- Joins two frame tubes of a spraying drone at a corner and carries the bracket of a rotor arm.
- Datum: the crossing of the two tube axes, z up.
- Tubes: aluminium box, 30 wide, 50 high, 2 mm wall. One runs toward −x from x = −35, the other toward −y from y = −23.
- Arm bracket: flat back, 63 wide and 74 high, on an upright plane that faces +x and +y at 45°. The arm's axis meets this plane at (1.5, 17.5, 50), with 40 of the width on its +x side and 23 on its +y side. Its M6 screws sit 17 above and below that axis, and 23 to the +x side and 17 to the +y side of it.
- A 22 mm bundle of leads enters through the bracket on the arm's axis and must come out toward −y, above the tube.
- At this end a battery guide is screwed to the face at y = −25 with two M5 screws, at x = −81 and z = ±7, and a cover to the top with two M4 screws, at (13, −14) and (−28, 16).
- Load: 576 N upward, 824 mm out from the plane, shared by both tubes.
- The same piece, turned over, serves the other end of that side, where the arm sits low.
- Outdoors, wet, farm chemicals. 400 a year.

The arm puts 576 × 0.824 = 475 N·m on the slanted face, or about 336 N·m into each tube. The outline is constant in height, so I extrude it in 6061-T6 and cut 112 mm lengths. Above the tubes the forks are milled away.

Each tube sits in a fork, 53 mm deep for one and 33 mm for the other, with 0.3 mm of play. The fork faces are milled for fit; a 0.5 mm relief at their roots lets the cutter stop short of the corner.

Plain screws would slip in their holes. Four 7 mm holes per tube take sleeves round M5 screws, which thread into the 10 mm inner cheek. At 17.7 mm radius each sleeve carries 4.8 kN.

The slanted face has four M6 threads, 14 mm deep. If the bracket pries about its upper edge, the worst screw sees 3.9 kN. A hollow behind the face saves weight, and a 25 mm bore leads the cables inboard. On sharp edges, one of them as keen as 45° at the slanted face, power leads that shake there could chafe through: so the bore's edges are rounded to 1 mm, at both mouths and in the hollow, before the piece is anodised. The piece is anodised against the chemicals.

CAD program (build123d, mm):

```python
"""Corner post A, with its origin at the crossing of the tubes' axes.

Sizes are first taken on the aircraft, from the ground under its middle, and then moved to that origin.
The rail is the tube along x, the beam the one along y, the cradle the arm's bracket and the guide the battery's.
"""

from collections import namedtuple
from math import radians, tan
from build123d import *

BOTH = (1, -1)
X, Y, Z = Vector(1, 0, 0), Vector(0, 1, 0), Vector(0, 0, 1)
CUT = Mode.SUBTRACT
SIDE_VIEW = Plane.XZ  # sketches in x and z; its normal is -y
Bore = namedtuple("Bore", "at along d depth kind", defaults=["plain"])
PITCH = {3: 0.5, 4: 0.7, 5: 0.8, 6: 1.0, 8: 1.25}
CORE = {3: 2.5, 4: 3.3, 5: 4.2, 6: 5.0, 8: 6.8}
TAP_RUN_OUT, REAM_RUN_OUT = 3, 1  # drilled beyond a blind thread, in pitches, and beyond a blind reamed hole
BOX_W = 30
BOX_H = 50
BEAM_X, RAIL_Y, FRAME_Z = 280, 198, 526
RAIL_END, BEAM_END = 245, 175
RAIL_IN, RAIL_OUT = RAIL_Y - BOX_W / 2, RAIL_Y + BOX_W / 2
BEAM_IN, BEAM_OUT = BEAM_X - BOX_W / 2, BEAM_X + BOX_W / 2
RAIL_BOLTS, BEAM_BOLTS, BOLT_RISE = (207, 222), (151, 166), 16
SHEAR_D = 7
SHEAR_L = 38
CHEEK_IN, CHEEK_OUT, CHEEK_PLAY = 10, 5, 0.3
FORK_RELIEF = (9, 0.5)  # length and depth at the root of each milled cheek
CHEEK_X, CHEEK_Y = 192, 142
COVER_SCREWS = ((293, 184), (252, 214))
GUIDE_X = 199
GUIDE_SCREW_RISE = 7
KNUCKLE_AT = (348, 282)
ARM_HEADING = 45
ARM_STEP = 50
KNUCKLE_SIDE = -32
CRADLE_H = 74
CRADLE_BACK = -94
CRADLE_WALL = 8
CRADLE_SIDE = KNUCKLE_SIDE - CRADLE_WALL
CRADLE_SCREWS = [(y, z) for y in (-23, 17) for z in (-17, 17)]
POST_WAY = 25
WAY_EDGE = 1  # radius of the cable bore's edges, so that they don't chafe the leads
POST_TOP = FRAME_Z + ARM_STEP + CRADLE_H / 2
LEAD_IN = 0.5


def outline(points):
    """A face through corners (x, y) or (x, y, radius)."""
    turn = sum(a[0] * b[1] - a[1] * b[0] for a, b in zip(points, [*points[1:], points[0]]))
    face = Face(Wire.make_polygon([p[:2] for p in (points if turn > 0 else points[::-1])]))
    for x, y, r in (p for p in points if len(p) > 2):
        face = face.fillet_2d(r, [face.vertices().sort_by_distance((x, y, 0))[0]])
    return face


def oblong(x0, x1, y0, y1, r=0):
    return outline([(x, y, r) if r else (x, y) for x, y in ((x0, y0), (x1, y0), (x1, y1), (x0, y1))])


def prism(face, start, end, plane=Plane.XY, mode=Mode.ADD, taper=0):
    """Extrudes a sketch from start to end along the plane's normal."""
    extrude(plane.offset(start) * face, abs(end - start), dir=plane.z_dir * (1 if end > start else -1), taper=taper, mode=mode)


def block(x0, x1, y0, y1, z0, z1, r=0, mode=Mode.ADD):
    prism(oblong(x0, x1, y0, y1, r), z0, z1, mode=mode)


def drill(holes):
    cutters = []
    for h in holes:
        mouth = Plane(Vector(h.at), z_dir=h.along)
        if h.kind == "blind tap":
            deep, r = h.depth + TAP_RUN_OUT * PITCH[h.d], CORE[h.d] / 2
            section = outline([(0, 0), (h.d / 2, 0), (h.d / 2, h.depth), (r, h.depth), (r, deep), (0, deep + r * tan(radians(31)))])
            cutters.append(mouth * Solid.revolve(SIDE_VIEW * section, 360, Axis.Z))
        elif h.kind == "blind ream":
            deep, r = h.depth + REAM_RUN_OUT, h.d / 2
            section = outline([(0, 0), (r + LEAD_IN, 0), (r, LEAD_IN), (r, h.depth), (r - 0.1, h.depth), (r - 0.1, deep), (0, deep + r * tan(radians(20)))])
            cutters.append(mouth * Solid.revolve(SIDE_VIEW * section, 360, Axis.Z))
        elif h.kind == "blind":
            section = outline([(0, 0), (h.d / 2, 0), (h.d / 2, h.depth), (0, h.depth + h.d / 2 * tan(radians(31)))])
            cutters.append(mouth * Solid.revolve(SIDE_VIEW * section, 360, Axis.Z))
        elif h.kind == "ream":
            r = h.d / 2
            section = outline([(0, 0), (r + LEAD_IN, 0), (r, LEAD_IN), (r, h.depth - LEAD_IN), (r + LEAD_IN, h.depth), (0, h.depth)])
            cutters.append(mouth * Solid.revolve(SIDE_VIEW * section, 360, Axis.Z))
        else:
            cutters.append(Solid.make_cylinder(h.d / 2, h.depth, mouth))
    if cutters:
        add(cutters, mode=CUT)


def spot(place, *at):
    return (place * Pos(*at)).position


ARM_PLAN = Pos(*KNUCKLE_AT) * Rot(0, 0, ARM_HEADING)


def in_plan(x, y):
    """A point of the front left arm, seen from above on the aircraft."""
    return tuple(spot(ARM_PLAN, x, y, 0))[:2]


POST_ORIGIN = Vector(BEAM_X, RAIL_Y, FRAME_Z)


def post_section(side, stock=0):
    """An extrusion with a fork for the rail, a fork for the beam and a slanted face for the cradle; stock is what the raw extrusion keeps in the forks for milling, and 0 gives the finished outline."""
    rail_in, rail_out, beam_in, beam_out = RAIL_IN - CHEEK_IN, RAIL_OUT + CHEEK_OUT, BEAM_IN - CHEEK_IN, BEAM_OUT + CHEEK_OUT
    left, right, (long, deep) = in_plan(CRADLE_BACK, 26), in_plan(CRADLE_BACK, CRADLE_SIDE), FORK_RELIEF
    cheek = lambda tip, root, face, s: [(tip, face + s * stock), (root - long, face + s * stock), (root - long, face - s * deep), (root, face - s * deep)]
    fork = lambda tip, root, inner, outer: cheek(tip, root, inner, 1) + cheek(tip, root, outer + CHEEK_PLAY, -1)[::-1]
    skin = [(CHEEK_X, rail_in), *fork(CHEEK_X, RAIL_END, RAIL_IN, RAIL_OUT), (CHEEK_X, rail_out),
            (left[0] - left[1] + rail_out, rail_out), left, right, (beam_out, right[1] - right[0] + beam_out), (beam_out, CHEEK_Y),
            *(p[::-1] for p in fork(CHEEK_Y, BEAM_END, BEAM_IN, BEAM_OUT)[::-1]), (beam_in, CHEEK_Y), (beam_in, rail_in - 3), (beam_in - 3, rail_in)]
    void = [(*in_plan(CRADLE_BACK - 5, 9), 3), (*in_plan(CRADLE_BACK - 5, -15), 3), (*in_plan(CRADLE_BACK - 35, -15), 3), (RAIL_END + 5, BEAM_END + 5, 3), (*in_plan(CRADLE_BACK - 35, 9), 3)]
    with BuildSketch() as section:
        for points, mode in ((skin, Mode.ADD), (void, CUT)):
            add(outline([(p[0] - BEAM_X, side * (p[1] - RAIL_Y), *p[2:]) for p in points]), mode=mode)
    return section.sketch


def post_holes(side):
    inward = -X.rotate(Axis.Z, ARM_HEADING)
    holes = []
    for z in (FRAME_Z + s * BOLT_RISE for s in BOTH):
        for x, y in zip(RAIL_BOLTS, BEAM_BOLTS):
            holes += [Bore((x, RAIL_OUT + CHEEK_OUT, z), -Y, SHEAR_D, SHEAR_L + CHEEK_PLAY, "blind"), Bore((x, RAIL_IN - CHEEK_IN, z), Y, 5, CHEEK_IN, "tap"),
                      Bore((BEAM_OUT + CHEEK_OUT, y, z), -X, SHEAR_D, SHEAR_L + CHEEK_PLAY, "blind"), Bore((BEAM_IN - CHEEK_IN, y, z), X, 5, CHEEK_IN, "tap")]
    holes += [Bore((GUIDE_X, RAIL_IN - CHEEK_IN, FRAME_Z + s * GUIDE_SCREW_RISE), Y, 5, CHEEK_IN, "tap") for s in BOTH]
    holes += [Bore((*in_plan(CRADLE_BACK, y), FRAME_Z + ARM_STEP + z), inward, 6, 14, "blind tap") for y, z in CRADLE_SCREWS]
    holes += [Bore((x, y, POST_TOP), -Z, 4, 9, "blind tap") for x, y in COVER_SCREWS]
    handed = lambda v: Vector(v.X, side * v.Y, v.Z)
    return [h._replace(at=handed(Vector(h.at) - POST_ORIGIN), along=handed(h.along)) for h in holes]


side = 1

with BuildPart() as post:
    prism(post_section(side), -BOX_H / 2, POST_TOP - FRAME_Z)
    block(-100, RAIL_END - BEAM_X, -100, 100, BOX_H / 2, 100, mode=CUT)
    block(-100, 100, -side * 100, side * (BEAM_END - RAIL_Y), BOX_H / 2, 100, mode=CUT)
    drill(post_holes(side))
    # the cable bore; with x_dir its seam lies clear of the hollow, whose edge is rounded in one run
    add(Solid.make_cylinder(POST_WAY / 2, 56, Plane((0, side * (BEAM_END - RAIL_Y), ARM_STEP), x_dir=X, z_dir=Y * side)), mode=CUT)
    way = post.faces().filter_by(GeomType.CYLINDER).sort_by(SortBy.AREA)[-1]
    fillet(way.edges().filter_by(GeomType.LINE, reverse=True), WAY_EDGE)  # both mouths and the hollow

result = post.part
```
